We need the inner half of a toy robot's left shin, the half on which the leg is built up before the outer one closes it; 60,000 a year. The knee's axis is the datum, with the ankle's 57 mm lower and 4 mm further out. The thigh holds the knee with 7.4 mm journals, and its 2 mm pin, 6.5 mm behind them, must stop the swing at ±10.5°. A steel link, 1.2 mm thick with an eye 5.9 mm across, comes down 10 mm ahead of the axis, 4.3 mm inboard, on a 2 × 16 mm pin. A second link of the same thickness, the shin link, runs in the ankle's plane from the thigh's pin to the foot, 15 mm ahead of the ankle, and must be kept from straying inboard.

At the ankle the foot's tongue is 25 mm wide, with 7.6 mm bores in both walls, and the outer half has a socket of 5.25 mm in the outer bore. A tension spring 4.5 mm thick hooks on 16.6 mm behind and 28 mm below the knee, in the ankle's plane, and pulls down with up to 7 N; the outer half offers a 3.2 mm socket there, 6.5 mm outboard. A child may push the ankle sideways with 30 N.

Because the leg is assembled on this half, it carries the two long posts, and the outer half their sockets. It is moulded in ABS with 1.8 mm walls.

A post of 5.6 mm passes right through the foot's tongue into the outer cheek and takes a screw there, so the two cheeks can't spread when the ankle is pushed sideways. At its root a 7.4 mm journal runs in the foot's inner wall.

The spring hangs on a 3 mm post. A web ties this post to the nearby screw boss almost up to the seam, and its open end lets the hook be drawn over in plain sight. A post that ends 4.8 mm outboard would be 1.8 mm short of the outer half's socket and hardly half a millimetre past the hook, which could slip off. So the post runs on to 8 mm outboard, where it stands 1.5 mm deep in the socket. Only 6.4 mm lie free between web and socket, and 7 N can't bend it far.

Inside the knee's barrel, a recess 7 mm wide gives the link's 5.9 mm eye room to swing, and a blind hole holds its pin without any clip. An arc-shaped slot ends the knee's swing on the thigh's pin. The mould parts at the seam, with steps at hem and cheek. All posts and holes point across the seam, so no slides are needed.

The part in build123d (millimetres):

```python
"""Left shin inner."""

import math
from functools import cache
from build123d import *

WALL = 1.8
LEG_PLAY = 0.2  # at hip, knee and ankle, whose bores stand half of it high: weight and spring hold the journals down in them
BOSS_D, PILOT_D, CLEAR_D, WELL_D, TUBE_D, SPIGOT = 4.6, 1.7, 2.4, 4.7, 7.2, 1  # for 2.2 mm thread-forming screws
PILOT_DEPTH, CORE_DRAFT = 12, 0.55  # the deepest pilot hole, and the draft of small core pins
PIN_D, PIN_HOLE = 2, 2.2  # steel pins of the links
SHIN = 57
THIGH = 54
SPLAY = 0.07
HIP_SWING, SHIN_SHARE = 15, 0.3  # the shin swings this share of the thigh's angle
ANKLE_TONGUE, ANKLE_R, ANKLE_RIM, ANKLE_CREST, ANKLE_FACE = 12.5, 12, 18.6, 21, 24.5
POST_D, JOURNAL_D = 5.6, 7.4  # the post through a knee or ankle, and the journal at each end of it
SHIN_ROWS = [(-65, 20, -19, 21, 4, 0), (-52, 20, -19.5, 22.5, 4.5, 0.3), (-42, 19, -19, 25, 5, 2.4), (-31, 17, -18.5, 24.5, 4.5, 3.8), (-20, 16.5, -19.3, 21, 4, 2.4), (-4.5, 16.8, -20.5, 16, 4, 0)]
SHIN_HEM = (-60, -59.7)  # front and back; it lands on the foot's collar at each end of the ankle's swing
SHIN_ARCH, SHIN_SCREW, SHIN_VENTS = -46, (11, -21), (-27, -32, -37)
KNEE_TONGUE = 9.5
KNEE_BARREL = (-1.6, 13.4)
KNEE_R = 9.6
KNEE_SHIFT, ANKLE_SHIFT = SPLAY * THIGH, SPLAY * SHIN
SHIN_PIN = -10
THIGH_PIN = 6.5
FOOT_PIN = -15
LINK_PIN_L = 16
PIN_END_PLAY = 0.3
LINK_T = 1.21
EYE_ROOM = (3.5, 8)  # the recess in the knee's barrel round the thigh link's lower eye: radius, and the lean of its mouth
THIGH_LINK_X = -0.5
GUIDE_Z = -16
KNEE_STOP = (1 - SHIN_SHARE) * HIP_SWING + 0.2  # where the knee pin meets the ends of its slots
SPRING_Y = 16.6
SPRING_POST = -28
SPRING_POST_D = 3
SPRING_D = 4.5


def sin(degrees):
    return math.sin(math.radians(degrees))


def cos(degrees):
    return math.cos(math.radians(degrees))


def tan(degrees):
    return math.tan(math.radians(degrees))


def spot(axis, at, h):
    """The point at height h along an axis; at is (y, z) for X, (x, z) for Y and (x, y) for Z."""
    return Vector({"X": (h, at[0], at[1]), "Y": (at[0], h, at[1]), "Z": (at[0], at[1], h)}[axis])


def rect(u0, u1, v0, v1, r=0):
    return [(u0, v0, r), (u1, v0, r), (u1, v1, r), (u0, v1, r)]


def inset(corners, by):
    """An outline (u, v, corner radius) with each side moved inward; by is one distance, or one for each side."""
    n = len(corners)
    by = by if isinstance(by, list) else [by] * n
    pts = [complex(*c[:2]) for c in corners]
    hand = math.copysign(1, sum((a.conjugate() * b).imag for a, b in zip(pts, pts[1:] + pts[:1])))
    ways = [(b - a) / abs(b - a) for a, b in zip(pts, pts[1:] + pts[:1])]
    moved = []
    for k, corner in enumerate(corners):
        before, after = ways[k - 1], ways[k]
        a, b, turn = pts[k] + 1j * hand * before * by[k - 1], pts[k] + 1j * hand * after * by[k], (before.conjugate() * after).imag
        p = a + before * ((b - a).conjugate() * after).imag / turn
        radius = corner[2] if len(corner) > 2 else 0
        moved.append((p.real, p.imag, radius and max(radius - math.copysign(1, turn * hand) * (by[k - 1] + by[k]) / 2, 0.4)))
    return moved


def outline(corners, place):
    """A closed wire of lines and arcs; place turns (u, v) into a point. Radii shrink where they would not fit."""
    n, pts = len(corners), [place(*c[:2]) for c in corners]
    half = [math.radians((pts[k] - pts[k - 1]).get_angle(pts[(k + 1) % n] - pts[k])) / 2 for k in range(n)]
    wish = [(c[2] if len(c) > 2 else 0) * math.tan(h) for c, h in zip(corners, half)]
    fits = [min(1, 0.96 * (pts[(k + 1) % n] - pts[k]).length / max(wish[k] + wish[(k + 1) % n], 1e-9)) for k in range(n)]
    bends = []
    for k, p in enumerate(pts):
        back, on, reach = (pts[k - 1] - p).normalized(), (pts[(k + 1) % n] - p).normalized(), wish[k] * min(fits[k - 1], fits[k])
        bends.append((p + back * reach, p + (back + on).normalized() * reach * math.tan(half[k] / 2), p + on * reach) if reach else (p, None, p))
    edges = []
    for (a, middle, b), following in zip(bends, bends[1:] + bends[:1]):
        if middle is not None:
            edges.append(Edge.make_three_point_arc(a, middle, b))
        edges.append(Edge.make_line(b, following[0]))
    return Wire(edges)


def stack(axis, levels, ruled=True):
    """A loft through (height, corners) along an axis."""
    return Solid.make_loft([outline(corners, lambda u, v, h=h: spot(axis, (u, v), h)) for h, corners in levels], ruled)


def slab(corners, axis, a, b, draft=1.0):
    """An outline drawn from a to b along an axis, narrowing by its draft."""
    return stack(axis, [(a, corners), (b, inset(corners, abs(b - a) * tan(draft)))])


def turned(profile, axis, at=(0, 0)):
    """A profile of (radius, height) revolved about an axis through at."""
    face = Face(Wire.make_polygon([spot(axis, (at[0], at[1] + r), h) for r, h in profile]))
    return Solid.revolve(face, 360, Axis(spot(axis, at, 0), spot(axis, (0, 0), 1)))


def rod(d, axis, at, a, b, draft=0.0, bore=0):
    """A pin of diameter d at a, narrowing by its draft toward b."""
    return turned([(bore / 2, a), (d / 2, a), (d / 2 - abs(b - a) * tan(draft), b), (bore / 2, b)], axis, at)


def arc_slot(axis, at, radius, width, start, sweep, a, b):
    """A round-ended slot along an arc; angles count from the first coordinate of at toward the second."""
    on = lambda r, angle, along=0: spot(axis, (at[0] + r * cos(angle) - along * sin(angle), at[1] + r * sin(angle) + along * cos(angle)), a)
    end, middle, out, within = start + sweep, start + sweep / 2, radius + width / 2, radius - width / 2
    arcs = [(on(out, start), on(out, middle), on(out, end)), (on(out, end), on(radius, end, width / 2), on(within, end)),
            (on(within, end), on(within, middle), on(within, start)), (on(within, start), on(radius, start, -width / 2), on(out, start))]
    return Solid.extrude(Face(Wire([Edge.make_three_point_arc(*arc) for arc in arcs])), spot(axis, (0, 0), b - a))


def between(rows, t):
    """The row at t, on curves through the given rows that never overshoot them."""
    k = max(0, min(len(rows) - 2, sum(row[0] <= t for row in rows) - 1))
    step = rows[k + 1][0] - rows[k][0]
    s = (t - rows[k][0]) / step

    def slope(j, i):
        p, q = ((rows[m + 1][i] - rows[m][i]) / (rows[m + 1][0] - rows[m][0]) for m in (max(j - 1, 0), min(j, len(rows) - 2)))
        return 2 * p * q / (p + q) if p * q > 0 else 0

    return [(1 + 2 * s) * (1 - s) ** 2 * rows[k][i] + s * (1 - s) ** 2 * step * slope(k, i) + s * s * (3 - 2 * s) * rows[k + 1][i] + s * s * (s - 1) * step * slope(k + 1, i)
            for i in range(1, len(rows[0]))]


def half_body(rows, section, place, wall, past, count=0, lean=(0.03, 0.03)):
    """One half of a link, lofted through rows (t, sizes). section gives a row's corners (u from the seam, v across), place turns (t, u, v) into a point.
    With wall it is the body that far under the skin, reaching past the seam. count: the number of sections of a smooth loft, or 0 for facets. lean: draft of both ends."""
    first, last = rows[0][0] + wall, rows[-1][0] - wall
    stations = [first + (last - first) * k / (count - 1) for k in range(count)] or [first, *(row[0] for row in rows[1:-1]), last]

    def corners_at(t):
        if count:
            return section(*between(rows, t))
        a, b = next(((a, b) for a, b in zip(rows, rows[1:]) if t <= b[0]), rows[-2:])
        return section(*(p + (q - p) * (t - a[0]) / (b[0] - a[0]) for p, q in zip(a[1:], b[1:])))

    wires = []
    for t in stations:
        corners, low, high, walls = corners_at(t), corners_at(t - 0.2), corners_at(t + 0.2), []
        for k in range(len(corners) - 1):
            way = complex(*corners[k + 1][:2]) - complex(*corners[k][:2])
            drift = sum(complex(*high[j][:2]) - complex(*low[j][:2]) for j in (k, k + 1)) / 0.8
            walls.append(wall * math.hypot(1, (way.conjugate() * drift).imag / abs(way)))
        corners = inset(corners, [*walls, -past])
        share = (t - first) / (last - first)
        tilt = lean[0] * (1 - share) - lean[1] * share
        wires.append(outline(corners, lambda u, v: Vector(place(t + tilt * u, u, v))))
    return Solid.make_loft(wires, not count)


def past_seam(wall):
    """How far a body under the skin runs on past the seam, where it is cut off at last."""
    return 1 + 2 * abs(wall)


def beyond(axis, side, at=0, splay=0):
    """All that lies on the other side of a seam."""
    seam = Plane(spot(axis, (0, 0), at), z_dir=spot(axis, (0, splay), 1) * -side)
    return Solid.make_box(600, 600, 150, seam.shift_origin(seam.from_local_coords((-300, -300))))


def one(shape):
    """The main solid of a result, without offcuts."""
    return max((solid for item in (shape if isinstance(shape, list) else [shape]) for solid in item.solids()), key=lambda solid: len(solid.faces()))


def within(body, *features):
    """Bosses and ribs, trimmed to a body under the skin."""
    return [one(feature & body) for feature in features]


def pilot(axis, at, mouth, way, depth=PILOT_DEPTH):
    """The hole that a screw cuts into; the screw advances along way."""
    return rod(PILOT_D + 0.06, axis, at, mouth, mouth + way * depth, CORE_DRAFT)


def boss(axis, at, meet, way, length=30):
    return one(rod(BOSS_D, axis, at, meet, meet + way * length, -0.6).cut(pilot(axis, at, meet, way)))


def tube(axis, at, meet, way, length=50, wall_at=None):
    """The tube that a screw's head bears in; its mouth locates the boss, and is open on the side where a wall is near."""
    mouth, root = meet + way * SPIGOT, meet - way * length
    solid = turned([(0, meet), (BOSS_D / 2 + 0.1, meet), (BOSS_D / 2 + 0.2, mouth), (TUBE_D / 2, mouth), (TUBE_D / 2 + length * tan(0.6), root), (0, root)], axis, at)
    return one(solid.cut(rod(14, axis, (at[0] + 4.6 * wall_at[0], at[1] + 4.6 * wall_at[1]), meet, mouth + way))) if wall_at else solid


def well(axis, at, meet, way, length=60):
    """The room for the screw and its driver in that tube."""
    seat, out = meet - way * WALL, meet - way * length
    return turned([(0, meet + way * 0.1), (CLEAR_D / 2, meet + way * 0.1), (CLEAR_D / 2, seat), (WELL_D / 2, seat), (WELL_D / 2 + length * tan(0.6), out), (0, out)], axis, at)


def cheek(side, at, r, rim, crest, face, dish):
    """The round cup at the side of a knee, ankle or elbow, with a dished middle: the solid and its room."""
    solid = [(0, rim), (r - (crest - rim) * tan(1.5), rim), (r, crest), (r - 0.4, face - 0.7), (r - 1.2, face), (dish, face), (dish - 0.6, face - 0.8), (0, face - 0.8)]
    room = [(0, rim - 3), (r - 1.5, rim - 3), (r - 1.9, face - 2.3), (0, face - 2.3)]
    return [turned([(radius, side * h) for radius, h in profile], "X", at) for profile in (solid, room)]


def pivot_post(side, at, d, tongue, face, gap=0.2):
    """A post that passes through a tongue into the other cheek and takes its screw: the solid, the pilot hole, and the core hole from outside."""
    tip, shoulder = -tongue - 0.2 - SPIGOT, tongue + gap
    solid = [(0, tip), (d / 2 - 0.55, tip), (d / 2 - 0.25, tip + 0.5), (d / 2, shoulder), (d / 2 + 1.4, shoulder), (d / 2 + 1.5, face - 1.5), (0, face - 1.5)]
    return (turned([(r, side * h) for r, h in solid], "X", at), pilot("X", at, side * tip, side, 7.5),
            turned([(0, side * (tip + 9)), (0.9, side * (tip + 9)), (1.1, side * (shoulder + 1.5)), (2.2, side * (shoulder + 1.5)), (2.3, side * face), (0, side * face)], "X", at))


def leg_pivot(side, at, tongue, face):
    """The post (inner half) or socket (outer half) of a knee or ankle, with the journal that runs in the tongue's wall: the solid, and its holes."""
    r, end, shoulder = JOURNAL_D / 2, tongue - WALL - 0.2, tongue + 0.2
    journal = turned([(radius, side * h) for radius, h in ((0, end), (r - 0.25, end), (r, end + 0.35), (r, shoulder), (r + 0.55, shoulder), (r + 0.75, face - 1.5), (0, face - 1.5))], "X", at)
    if side > 0:
        return journal, rod(POST_D - 0.35, "X", at, shoulder + SPIGOT, end - 0.1, -0.7), well("X", at, shoulder + SPIGOT, -side, 20)
    post, *holes = pivot_post(side, at, POST_D, tongue, face)
    return one(post.fuse(journal)), *holes


def pin_hole(at, mouth, floor):
    """A blind hole along X for a steel pin, with a lead-in."""
    way, r = math.copysign(1, mouth - floor), PIN_D / 2 + 0.01
    wide = r + abs(mouth - floor) * tan(CORE_DRAFT)
    return turned([(0, floor), (r, floor), (wide, mouth - 0.4 * way), (wide + 0.3, mouth), (0, mouth)], "X", at)


def leg_section(w, front, back, c, calf=0):
    crown = 0.1 * (w - c)
    return [(0, front), (w - c, front + crown, 1.5), (w, front + crown + 1.3 * c, 3), (w + calf, back - crown - 1.3 * c, 4), (w + calf - c, back - crown, 4), (0, back)]


def leg_half(rows, side, wall):
    return half_body(rows, leg_section, lambda z, u, y: (side * u - SPLAY * z, y, z), wall, past_seam(wall), 12)


@cache
def shin_skin(side, wall=0.0):
    top = SHIN_ROWS[-1][0]
    plan = [(side * x, y) for x, y in ((-30, -21.5), (18, -20), (18, 16.5), (-30, 18))]
    shoulder = stack("Z", [(-70, inset(plan, 1.4 * wall - 60)), (top + 1, inset(plan, 1.4 * wall + 6.5))])
    cradle = rod(2 * (KNEE_R + 0.5 + wall), "X", (0, 0), side * (KNEE_TONGUE - 0.3 - wall), side * 25, -1.5)
    y, r = KNEE_BARREL
    barrel = turned([(0, -side * (past_seam(wall) + 1.3)), (r - wall + 0.1, -side * (past_seam(wall) + 1.3)), (r - wall - 0.2, side * (KNEE_TONGUE - 0.8 - wall / 2 - 0.6 * wall)),
                     (r - wall - 0.9, side * (KNEE_TONGUE - wall)), (0, side * (KNEE_TONGUE - wall))], "X", (y, 0))
    return one(one(one(leg_half(SHIN_ROWS, side, wall) & shoulder).cut(cradle)).fuse(barrel))


def shin_notches(side, out=25):
    """The open hem with its arch for the instep, and the barrel's opening for link and wires."""
    arch = rect(-32, -14, SHIN_HEM[0] - 4.3, SHIN_ARCH)
    hem = [(-35, -75), (35, -75), (35, SHIN_HEM[1]), (5, SHIN_HEM[1]), (-5, SHIN_HEM[0]), (-35, SHIN_HEM[0])]
    return [slab(hem, "X", ANKLE_SHIFT - side * 3, ANKLE_SHIFT + side * out),
            stack("X", [(ANKLE_SHIFT - side * 2.5, arch), (ANKLE_SHIFT + side * (ANKLE_TONGUE - 1.5), inset(arch, 0.3)), (ANKLE_SHIFT + side * (ANKLE_TONGUE + 0.6), inset(arch, 2))]),
            slab(rect(-16, 8, 3, 16), "X", -side * 2.5, side * 5.8)]


def ankle_cheek(side):
    return [s.translate((ANKLE_SHIFT, 0, 0)) for s in cheek(side, (0, -SHIN), ANKLE_R, ANKLE_RIM, ANKLE_CREST, ANKLE_FACE, 8)]


def spring_post(tip):
    r = SPRING_POST_D / 2
    return turned([(0, tip), (r - 0.45, tip), (r - 0.04, tip - 0.6), (r + (ANKLE_SHIFT + 30) * tan(0.6), -30), (0, -30)], "X", (SPRING_Y, SPRING_POST))


@cache
def make_shin(side):
    seam, link_x, at_ankle = -SPLAY * SHIN_SCREW[1], THIGH_LINK_X - KNEE_SHIFT, lambda solids: [s.translate((ANKLE_SHIFT, 0, 0)) for s in solids]
    with BuildPart() as shin:
        add(shin_skin(side))
        add([shin_skin(side, WALL), beyond("X", side, 0, SPLAY), *shin_notches(side)], mode=Mode.SUBTRACT)
        if side > 0:
            vents = [slab([(3, z, 0.5), (15, z - 6, 0.5), (15, z - 8.2, 0.5), (3, z - 2.2, 0.5)], "X", 15, 30, -1) for z in SHIN_VENTS]
            add([one(vent.cut(leg_half(SHIN_ROWS, side, 0.6))) for vent in vents], mode=Mode.SUBTRACT)
        cup, hollow = ankle_cheek(side)
        add(cup)
        add(hollow, mode=Mode.SUBTRACT)
        pivot, *holes = at_ankle(leg_pivot(side, (0, -SHIN), ANKLE_TONGUE, ANKLE_FACE))
        mouth = link_x + side * (LINK_T / 2 + 0.2)
        link_seat = rod(PIN_HOLE + 2.4, "X", (SHIN_PIN, 0), mouth, side * 12, -0.6)
        holes.append(pin_hole((SHIN_PIN, 0), mouth, side * (LINK_PIN_L / 2 + PIN_END_PLAY)))
        # A post that keeps the shin link in its plane, and the spring's post with its web, or its socket
        guide = rod(2.4, "X", (THIGH_PIN + (THIGH_PIN - FOOT_PIN) * GUIDE_Z / SHIN, GUIDE_Z), ANKLE_SHIFT + side * (LINK_T / 2 + 0.2), side * 30, -0.6)
        post, socket = (SPRING_Y, SPRING_POST), ANKLE_SHIFT + SPRING_D / 2 + 0.3
        if side > 0:
            anchor = [one(rod(SPRING_POST_D + 2.2, "X", post, socket, 30, -1).cut(rod(SPRING_POST_D + 0.2, "X", post, socket, 30, CORE_DRAFT)))]
        else:
            web = [(y + dy, z) for (y, z), way in ((post, 1), ((SHIN_SCREW[0] + 1, SHIN_SCREW[1] - 1.3), -1)) for dy in (-0.7 * way, 0.7 * way)]
            anchor = [spring_post(socket + 1.5), slab(web, "X", seam - SPIGOT - 0.3, -30, -0.6)]
        add([pivot, *within(shin_skin(side, WALL / 2), (tube if side > 0 else boss)("X", SHIN_SCREW, seam, -1), link_seat, guide)])
        # The spring's post runs on into its socket, farther past the seam than the body under the skin
        clip = one(shin_skin(side, WALL / 2).fuse(rod(2 * SPRING_POST_D, "X", post, 0, socket + 2)))
        add(within(clip, *anchor))
        slot, wall = PIN_HOLE + 0.1, (side * (KNEE_TONGUE - WALL - 1), side * (KNEE_TONGUE + 1))
        sweep = KNEE_STOP - math.degrees((slot - PIN_D) / 2 / THIGH_PIN)
        add([*holes, rod(JOURNAL_D + LEG_PLAY, "X", (0, LEG_PLAY / 2), *wall), arc_slot("X", (0, 0), THIGH_PIN, slot, -sweep, 2 * sweep, *wall)], mode=Mode.SUBTRACT)
        if side > 0:
            add(well("X", SHIN_SCREW, seam, -1), mode=Mode.SUBTRACT)
        else:
            r, lean = EYE_ROOM
            add(Pos(0, SHIN_PIN) * Rot(-lean, 0, 0) * slab(rect(-r, r, -r, 3 * r, r), "X", mouth, 1, -0.6), mode=Mode.SUBTRACT)
    return shin.part


result = make_shin(-1)
```
